The control bay of a machine needs a fixed window, 20 a year. Its frame leaves an opening 570 mm wide and 1,118 mm high, with slots all round that are 8.2 mm wide and 12.2 mm deep and lined with a rubber strip for 6 mm sheet. The window slides in from above before the top rail is fitted. People lean on it with up to 200 N, and it must stay in its frame and not splinter.

Leaning and knocks rule out glass and acrylic, which break into sharp pieces. Polycarbonate bends instead, so the question is whether it bends out of its slots.

With 200 N in the middle, a 6 mm sheet of this size bows about 22 mm. That draws its long edges together by 8 x 22² / (3 x 570) = 2.3 mm, or 1.1 mm on each side. I let the sheet enter the slots by 10 mm all round, so nearly 9 mm stays held.

The pane is then 590 x 1,138 mm. The remaining 2.2 mm at each slot's floor is rubber, which also takes up expansion with heat.

It is a plain rectangle cut from tinted sheet on the panel saw, with no holes where cracks could start.

The part in FreeCAD (millimetres):

```python
"""Annex lower pane."""

import FreeCAD as App
import Part
from FreeCAD import Vector

ANNEX = 650  # width of the control annex
TUBE = 70
FOOT_Z, FOOT_PLATE = 80, 12
LOW_Z = FOOT_Z + FOOT_PLATE  # underside of the lower rails
LOW_TOP = LOW_Z + TUBE
PROFILE = 40
MID = PROFILE / 2
ANNEX_RAIL_Z = 1340
ANNEX_SPAN = ANNEX - 2 * PROFILE
PANE_T, PANE_IN = 6, 10  # polycarbonate, and how far it enters the slots
opening = (ANNEX_SPAN, ANNEX_RAIL_Z - LOW_TOP - 3 * MID)

width, height = (size + 2 * PANE_IN for size in opening)
sheet = Part.makeBox(width, height, PANE_T, Vector(-width / 2, -height / 2, -PANE_T / 2))

result = sheet
Part.show(result)
```
